The fixed core of a drone's propeller motor: it carries windings and bearings on top of the motor housing. Heights are from the housing's flat top.

- Housing: 30 mm centre hole, four M4 clearance holes on a 46 mm circle, wall 1.6 mm, and a lead hole 35 mm from the axis.
- Bearings 12 × 24 × 6 mm at 0 to 6 and 30 to 36. A wave spring, 1 mm high in use, sits under the upper one.
- The propeller's 140 N of lift pulls upward on the lower bearing.
- Windings: bore 32.06 mm, from 11 to 31; coils hang to 8.5 between radii of 30 and 38 mm. Torque 5.5 N m.
- Rotating parts: a 90 mm ring from 5 upward, and a disc from 38.
- The windings need cooling air. Wet, dusty; 1,800 a year.

Everything here must share one axis, so it is turned from 6061, which also leads heat out of the windings, and then anodised. The two bearing seats are masked: the film would narrow each by about 10 µm, and their fits are only 8 and 15 µm.

A 32 mm tower carries the windings, bonded against a shoulder at 11 mm. The lower bearing is pressed in from below against a land of 21.6 mm bore. Lift pulls it onto that land: 140 N over 86 mm² is 1.6 MPa. The upper seat is 24.015 mm, so that bearing can slide on its spring; its seat runs 1 mm deeper for the spring.

A 29.9 mm pilot, 2 mm long, centres the base in the housing. The flange is only 2 mm thick, 3 mm clear of the rotating ring, but a 56 mm pad thickens it to 7 mm for the four M4 threads.

Six 12 mm holes lie at 35 mm radius, one of them over the lead hole. The housing's top closes the other five, so they vent nothing and only save 3 g. Cooling air comes in through the 3 mm gap under the rotating ring.

CAD program (build123d, mm):

```python
"""Motor base. The lower bearing is pressed in and takes the lift; the upper one slides in its seat, on a wave spring. The housing's flat top is at Z = 24."""

import math
from build123d import *

POD_HEIGHT = 24
MOTOR_D = 90
BASE_FLANGE = 2
BASE_PILOT_D = 30
MOTOR_PCD = 46
PHASE_RADIUS = 35
BASE_PAD_D, BASE_PAD_TOP, TOWER_D, TOWER_TOP = 56, 31, 32, 60
STATOR_Z = 35
BEARING_D = 24
BEARING_WIDTH = 6
BEARING_PRESS = 0.008
BEARING_SLIP = 0.015
PRELOAD_GAP = 1


def half_section(*points, plane=Plane.XZ):
    """What is revolved: (radius, height) corners."""
    with BuildSketch(plane) as sketch:
        Polygon(*points, align=None)
    return sketch.sketch


def polar(radius, count, start=0):
    return [(radius * math.cos(a := math.radians(start + 360 * k / count)), radius * math.sin(a)) for k in range(count)]


MOTOR_SCREWS = polar(MOTOR_PCD / 2, 4, 45)
BEARING_Z = (POD_HEIGHT, TOWER_TOP - BEARING_WIDTH)
BASE_VENTS = polar(PHASE_RADIUS, 6)

seat, slide, land, pilot, tower = (BEARING_D - BEARING_PRESS) / 2, (BEARING_D + BEARING_SLIP) / 2, BEARING_D / 2 - 1.2, BASE_PILOT_D / 2 - 0.05, TOWER_D / 2
foot, flange, ledge = POD_HEIGHT - 2, POD_HEIGHT + BASE_FLANGE, BEARING_Z[1] - PRELOAD_GAP
with BuildPart() as base:
    revolve(half_section((seat + 0.4, foot), (pilot - 0.4, foot), (pilot, foot + 0.4), (pilot, POD_HEIGHT), (MOTOR_D / 2 - 0.4, POD_HEIGHT), (MOTOR_D / 2, POD_HEIGHT + 0.4), (MOTOR_D / 2, flange), (BASE_PAD_D / 2, flange),
                         (BASE_PAD_D / 2, BASE_PAD_TOP), (tower + 2, BASE_PAD_TOP), (tower + 2, STATOR_Z), (tower, STATOR_Z), (tower, TOWER_TOP - 0.6), (tower - 0.6, TOWER_TOP), (slide + 0.4, TOWER_TOP), (slide, TOWER_TOP - 0.4),
                         (slide, ledge), (land, ledge), (land, BEARING_Z[0] + BEARING_WIDTH), (seat, BEARING_Z[0] + BEARING_WIDTH), (seat, foot + 0.4)), Axis.Z)
    with Locations(*MOTOR_SCREWS):
        Hole(2)
    with Locations(*BASE_VENTS):
        Hole(6)

result = base.part
```
